Each sonicator ships with one vessel. It must be interchangeable with the tall litre beakers that laboratories already own: 98 mm body diameter and 186 mm high.

It stands loose on a silicone mat, 90 mm across, on a platform that rises. Heights count from the mat. With the platform fully up, the chamber's ceiling is at 190 mm and the end of the vibrating probe, 10 mm across, at 20.6 mm. The tip has to sit at least 10 mm deep in samples of 250 to 500 mL, so the inside must reach well below it. A temperature sensor hangs on the rim by a spring clip. Its sheath is 4 mm thick and reaches at most 120 mm below the rim; a 20 mm grip with a 3 mm lead stands above.

Users look through the wall to judge volume and depth, and pour from the vessel afterwards. Vessel and contents may weigh 1.8 kg at most. It meets ethanol, hard vibration in the liquid and a 121 °C autoclave. 1,500 a year.

Borosilicate 3.3 is clear, stands ethanol, and expands so little that the autoclave doesn't crack it. The beaker is blown in a split mould, cut off at the rim, fire-polished there so that the edge can't cut a hand, and annealed.

The wall and base are 2 mm. With the base that thin, the probe's end is 18.6 mm above the inner bottom. 250 mL stands about 37 mm deep, so the tip can go 18 mm under. The glass weighs about 123 cm³ × 2.23 = 0.27 kg; with a full litre that makes 1.3 kg, inside the limit.

The heel has a 12 mm radius outside, because blown glass thins in a tight corner. The flat that remains is 74 mm across.

The rim flares by 3 mm, and a spout reaches 8 mm beyond the body for pouring. Marks from 200 to 1,000 mL are moulded 0.2 mm deep, 14.4 mm apart: 100,000 / (π × 47²). They start 1 mm higher to make up for the rounded heel.

The present temperature sensor doesn't work with small samples in this beaker. Its sheath ends 186 − 120 = 66 mm above the mat, but 250 mL stands only to 39 mm, so it hangs 27 mm clear of the liquid; and with the platform fully up, its 20 mm grip has only 4 mm under the ceiling. The beaker's height is fixed, so the sensor's designer is asked for a sheath 145 mm long without the grip, sealed where the lead enters. With its top 15 mm below the rim, it ends 186 − 15 − 145 = 26 mm above the mat, 13 mm deep in 250 mL. A new clip is asked for with it, as the present one holds the sheath at the rim and 15 mm below: the new one reaches down inside the wall and holds it from 15 to 35 mm below the rim, tightly enough that the sheath can't slide down without a grip to stop it. Then only the clip's thin strip and, beside it, the 3 mm lead pass over the glass. The beaker needs no change for them.

The part in FreeCAD (millimetres):

```python
"""Beaker."""

import math
import FreeCAD as App
import Part
from FreeCAD import Vector

BEAKER_D, BEAKER_H, BEAKER_WALL, HEEL_R, FLARE, SPOUT_L, TICK_R, TICK_DEEP = 98, 186, 2, 12, 3, 14, 1, 0.2
TICK_ZS = [BEAKER_WALL + 1 + n * 100e3 / (math.pi * (BEAKER_D / 2 - BEAKER_WALL) ** 2) for n in range(2, 11)]  # 200 to 1000 mL
AXIS_Z = Vector(0, 0, 1)


def beaker_form(inset):
    r, lip = BEAKER_D / 2 - inset, BEAKER_H - BEAKER_WALL
    heel = HEEL_R - inset
    heel_start = Vector(r - heel, 0, inset)
    heel_mid = Vector(r - heel + heel * math.sqrt(0.5), 0, inset + heel - heel * math.sqrt(0.5))
    heel_end = Vector(r, 0, inset + heel)
    sides = Part.makePolygon([
        heel_end,
        Vector(r, 0, lip - 2 * FLARE),
        Vector(r + FLARE, 0, lip),
        Vector(r + FLARE, 0, BEAKER_H),  # rim
        Vector(0, 0, BEAKER_H),
        Vector(0, 0, inset),
        heel_start,
    ])
    arc = Part.Arc(heel_start, heel_mid, heel_end).toShape()
    body = Part.Face(Part.Wire([arc] + sides.Edges)).revolve(Vector(0, 0, 0), AXIS_Z, 360)

    circles = []
    for z, x in ((lip - SPOUT_L, 11), (lip, 2)):  # spout
        circles.append(Part.Wire(Part.makeCircle(10 - inset, Vector(x - BEAKER_D / 2, 0, z))))
    spout = Part.makeLoft(circles, True)
    spout_rim = Part.makeCylinder(10 - inset, BEAKER_WALL, Vector(2 - BEAKER_D / 2, 0, lip))  # rim
    return body.multiFuse([spout, spout_rim]).removeSplitter()


def beaker_outside():
    ticks = []
    for n, z in enumerate(TICK_ZS):
        center = Vector(0, -(BEAKER_D / 2 + TICK_R - TICK_DEEP), z)
        circle = Part.Face(Part.Wire(Part.makeCircle(TICK_R, center, Vector(1, 0, 0))))
        ticks.append(circle.revolve(Vector(0, 0, 0), AXIS_Z, 18 if n % 2 else 27))
    return beaker_form(0).cut(ticks)


result = beaker_outside().cut(beaker_form(BEAKER_WALL))
Part.show(result)
```
